An open strain wave gear needs its input shaft's bearing held at its back, and its grease kept away from the motor.

Zero is the gear's back face, which supports you from 43.6 to 52.4 mm diameter; plus is toward the motor. Inside that the gear's cup and cam turn, 0.5 mm behind zero, and the cam's 32 mm shoulder reaches through your part to the bearing. A sleeve with a 54 mm bore surrounds the space and has a step at 7.5 mm. Between that step and your part goes an O-ring, 51 × 1.5 mm, pressed to 1.2 mm; it pushes with about 70 N.

The bearing is sealed, 30 × 37 × 4 mm, and must lie from 1 to 5 mm. It carries 45 N of thrust either way. A cover, 49.5 mm across and 2.5 mm thick, shuts it in from the motor's side, with four countersunk M2.5 × 6 screws, set in thread locker, on a 42.5 mm circle. Two per arm make 1,000 a year.

I make it a turned ring in 6061, parted from hollow bar. The seats are cut in one chucking, so the bearing runs true to the outside.

The outside, 53.97 mm, slides in the sleeve's bore. At the gear end a lip 1 mm thick, with a 35 mm bore, stops the bearing's outer ring. Thrust of 45 N shears it with 45 / (π × 37 × 1) = 0.4 MPa. The seat is 37.01 mm and 4 mm deep, never less, so the cover closes flat on the plate. The bearing may be up to 0.12 mm narrower than its 4 mm, and its outer ring can then shift that far when the thrust turns round; the cam's 0.5 mm to the plate allows it.

Thrust the other way goes through the cover and tries to lift the plate. The O-ring's 70 N holds it down, so it needs no screws to the gear.

The rim stands 6.3 mm high, which leaves the 1.2 mm for the O-ring. Inside it a 50 mm recess takes the cover. Four M2.5 threads run right through the 5 mm below. The locker on the screws shuts them to the grease, and the screws end 1.3 mm short of the gear's back face; longer ones could touch the cup.

The model, in build123d:

```python
"""Hand bearing plate. Lies on the open gear; with its O-ring and its sealed bearing it keeps the grease from the motor.
The gear's back face, which is the brief's zero, lies at z = -28 here; +z is toward the motor."""

import math
from types import SimpleNamespace as Sizes
from build123d import *

PITCH = {2.5: 0.45, 3: 0.5, 4: 0.7, 5: 0.8, 6: 1, 8: 1, 20: 1.5}  # M8 and M20 are the sockets' fine threads
K5 = 0.01  # how tight a bearing's turning ring sits, and how loose a ring that slides
LEAD_IN = 0.5
EDGE = 0.3
SLANT = 14  # of the caps' rims
GASKET_SEATED = 1.35
SEAM = 2
MOTOR_LEADS, BRAKE_LEADS = 270, 90  # where they leave, from the branch
HEAD_T, HEAD_GAP = 1, 0.5  # encoder read heads
RING = Sizes(h=4.5, lip=0.8, shaft=6, hub=4.2, screw=(2.5, 4))  # encoder rings, down from their faces: each stops on its shaft's end
GEAR_PILOT = 2  # how far it stands out of a gear's output
LARGE = Sizes(name="Large", bearing="6805", journal=25, bearing_d=37, bearing_w=7, shoulder=28.5, washer=1.7, washer_t=0.4, end_wall=11,
              tube_d=20, tube_bore=18, tube_seat=14, tube_fit="H6", steady=Sizes(name="6704", d=27, w=4, grams=(3.4, 2.5)), thread=3,
              motor_ring=50, output_ring=34, ring_grams=(46, 19), head=Sizes(name="iC-MU150", side=5, pole=1.5, pairs=32, tracks=3.6),
              post=35, post_r=41.5, board_d=92, board_hole=14, guide=Sizes(bore=11.4, under=3, top=5, arm=6, tongue=(5, 2.4, 15), screw=12), branch_post=15)
SMALL = Sizes(name="Small", bearing="6802", journal=15, bearing_d=24, bearing_w=5, shoulder=16.2, washer=1.1, washer_t=0.3, end_wall=7.5,
              tube_d=10, tube_bore=8, tube_seat=6.5, tube_fit="H7", steady=Sizes(name="6700", d=15, w=4, grams=(1.1, 0.8)), thread=2.5,
              motor_ring=34, output_ring=23.5, ring_grams=(24, 12), head=Sizes(name="iC-MU200", side=7, pole=2, pairs=16, tracks=4),
              post=24, post_r=24, board_d=56, board_hole=7.5, guide=Sizes(bore=6, under=2.5, top=4, arm=5, tongue=(3.5, 1.8, 9), screw=10), branch_post=8)
CARRIER = Sizes(bore=74, hole=53, rim=76, pilot=1.5, room=26.5, screws=(60, 180, 300), screw=35, grip=29, trough=(81, 12, 4.5), pad=13.5, window=(14, 24))
FRONT_BEARING = Sizes(name="6706", bore=30, d=37, w=4, collar=32, lip=1, lip_d=35, proud=0.2, grams=(4.6, 3.4))
BEARING_COVER = Sizes(d=49.5, t=2.5, recess=50, pcd=42.5, count=4, screw=(2.5, 6))
PLATE_SEAL = Sizes(bore=51, cord=1.5, seated=1.2)  # an O-ring under the sleeve's step presses the plate onto the gear, and shuts the grease in
SMALL_BRAKE = Sizes(name="Small", rear=SMALL, d=42, l=12, pcd=36, screw=16, nm=0.35, watts=3, grams=(85, 10), leads=30)


def joint_size(name, rear, brake, shell, cap, gear, motor, flange, sleeve):
    """One size of joint. Its axis is z, toward the cap; the branch leaves along +x at z = 0."""
    j = Sizes(name=name, rear=rear, brake=brake, cap=cap, gear=gear, motor=motor, flange=flange, sleeve=sleeve, **vars(shell))
    j.lip_z, j.band_z = j.end - SEAM, j.end - j.band
    j.screw_z = (j.lip_z + j.band_z) / 2
    j.gear_z = j.end + LEAD_IN + gear.thread + gear.flange_t
    j.seat_z = j.gear_z + sleeve.flange_t
    j.output_z = j.gear_z - gear.nose
    j.floor_z = j.output_z - flange.floor
    j.recess_z = j.output_z - GEAR_PILOT - 0.3
    j.mouth_z = j.recess_z - rear.tube_seat - 1
    j.input_z = j.gear_z + gear.depth + gear.stub
    j.body_z = j.gear_z + gear.depth + (FRONT_BEARING.lip + FRONT_BEARING.w + BEARING_COVER.t if gear.open else 1)
    j.rotor_z = j.body_z + motor.coil - 1 if gear.open else j.input_z + 1.5
    j.stack_z = j.rotor_z + 2
    j.coil_z = j.stack_z + motor.stack + motor.coil
    j.bearing_z = j.coil_z + 1.5
    j.back_z = j.bearing_z + rear.end_wall
    j.foot_z = j.back_z - CARRIER.pilot * (rear is LARGE)
    j.board_z = j.back_z + rear.post
    j.ring_z = j.board_z - HEAD_T - HEAD_GAP
    j.shaft_z = j.ring_z - RING.shaft
    j.rim_z = cap.rim + cap.lap - GASKET_SEATED / math.cos(math.radians(SLANT))
    j.post_z = cap.top - cap.notch_depth - cap.wall
    return j


HAND = joint_size(
    "Hand", SMALL, SMALL_BRAKE,
    Sizes(d=75, wall=3.5, end=-46, band=10.5, lip_d=72, seat_l=8, blend=2, saddle=(-25, 19, 0.2), speed=180),
    Sizes(rim=28.5, top=58, top_d=72, edge=5, lip=2.8, lip_h=4.5, lap=3, play=0.7, wall=1.8, screw_r=31, thread=2.5, notch=7, notch_depth=5, posts=(20, 30, 20)),
    Sizes(size=17, open=True, d=70, flange_t=10, pcd=64, count=8, thread=3, screw=20, body=54, depth=4.5, stub=4, nose=22, bore=14, shaft=17, out_d=45, out_pcd=34,
          out_count=8, out_thread=3, in_d=27, in_pcd=21, in_thread=2.5, rated=16, average=27, peak=37, grams=(245, 155, 65)),
    Sizes(d=50, stack=14, coil=4, gap_d=35, bore=26, rim=1.6, slots=18, nm=0.42, rpm=3800, amps=4.4, gauge=20, leads=43, hub_l=21, screw=25, grams=(126, 50)),
    Sizes(d=65, collar=68, floor=5, out_screw=10, count=8, thread=3, screw=8, dowel=(3, 6), clip=None),
    Sizes(d=58, motor_d=55, flange_t=3))
BEARING_COVER.z = HAND.body_z - BEARING_COVER.t
FRONT_BEARING.z = BEARING_COVER.z - FRONT_BEARING.w
DOWN = (Align.CENTER, Align.CENTER, Align.MAX)
OVER = Rot(180, 0, 0)


def half_section(profile, plane=Plane.XZ):
    """The sketch of a turned shape, from corners (diameter, z) or (diameter, z, chamfer)."""
    with BuildSketch(plane) as section:
        with BuildLine():
            Polyline(*[(d / 2, z) for d, z, *_ in profile], close=True)
        make_face()
        for d, z, size in (corner for corner in profile if len(corner) == 3):
            corner = section.vertices().sort_by_distance((d / 2, z, 0))[0]
            if size > 0:
                chamfer(corner, size)
            else:
                fillet(corner, -size)
    return section.sketch


def spaced(count, start=None):
    """Even angles, which straddle +x unless a start is given."""
    return [(180 / count if start is None else start) + k * 360 / count for k in range(count)]


def on_face(pcd, angles, z, facing=1):
    return [Rot(0, 0, a) * Pos(pcd / 2, 0, z) * (OVER if facing < 0 else Location()) for a in angles]


def holes(places, d, depth, thread=0, through=True, sink=0, counterbore=None, reamed=False):
    """A pattern of holes. Each place lies in a hole's mouth, with z pointing out."""
    return Sizes(places=places, d=d, depth=depth, thread=thread, through=through, sink=sink, counterbore=counterbore, reamed=reamed,
                 drilled=depth + (0 if through else 1.6 * PITCH[thread] if thread else 0.6 * reamed))


def tapped(places, thread, depth, through=False, sink=0):
    return holes(places, thread - PITCH[thread], depth, thread, through, sink)


def drill(*patterns):
    """Cuts patterns of holes into the part that is being built."""
    above = 0.2
    for h in patterns:
        with BuildPart() as cutter, Locations((0, 0, above)):
            Cylinder((h.thread or h.d) / 2, h.depth + above, align=DOWN)
            if h.drilled > h.depth:
                Cylinder(h.d / 2 - 0.1 * h.reamed, h.drilled + above, align=DOWN)
            if h.sink:
                Cone(0, h.sink / 2 + above, h.sink / 2 + above, align=DOWN)
            if h.counterbore:
                Cylinder(h.counterbore[0] / 2, h.counterbore[1] + above, align=DOWN)
        with Locations(*h.places):
            add(cutter.part, mode=Mode.SUBTRACT)


def bearing_plate_profile():
    j, f, c = HAND, FRONT_BEARING, BEARING_COVER
    d, gear_back, rim_z = j.gear.body - 0.03, j.gear_z + j.gear.depth, j.body_z - PLATE_SEAL.seated
    return [(f.lip_d, gear_back), (d, gear_back), (d, rim_z, EDGE), (c.recess, rim_z), (c.recess, c.z), (f.d + K5, c.z, EDGE), (f.d + K5, f.z), (f.lip_d, f.z)]


BEARING_PLATE_HOLES = tapped(on_face(BEARING_COVER.pcd, spaced(BEARING_COVER.count), BEARING_COVER.z), BEARING_COVER.screw[0], FRONT_BEARING.w + FRONT_BEARING.lip, through=True)


def head_radius(r):
    """The output's read head lies midway between the master track, whose size its poles set, and the nonius track inside it."""
    return round(r.head.pairs * r.head.pole / math.pi - r.head.tracks / 2, 1)


LARGE.parts = Sizes(motor_head=(22, 90), output_head=(head_radius(LARGE), 90), branch_power=(36.5, 30), branch_bus=(36, 335), shaft_power=(36.5, 205), shaft_bus=(36, 177),
                    fused_power=(37.5, 148), motor=(36.5, MOTOR_LEADS), brake=(37.5, BRAKE_LEADS))
SMALL.parts = Sizes(motor_head=(15, 0), output_head=(head_radius(SMALL), 90), branch_power=(19.5, 26), branch_bus=(21.5, 332), shaft_bus=(22, 166),
                    fused_power=(19.5, 204), motor=(19.5, MOTOR_LEADS), brake=(19.5, BRAKE_LEADS))
LARGE.lean, SMALL.lean = 0, 22  # of the trunk at each board's post, so that it clears the board's edge
LARGE.leads, LARGE.loop_r, LARGE.loop_h = Sizes(shaft_power=90, shaft_bus=60, branch_power=52, branch_bus=43), 55, 26
SMALL.leads, SMALL.loop_r, SMALL.loop_h = Sizes(shaft_power=52, shaft_bus=33, branch_power=30, branch_bus=26), 32, 14

with BuildPart() as plate:
    revolve(half_section(bearing_plate_profile()), Axis.Z)
    drill(BEARING_PLATE_HOLES)

result = plate.part
```
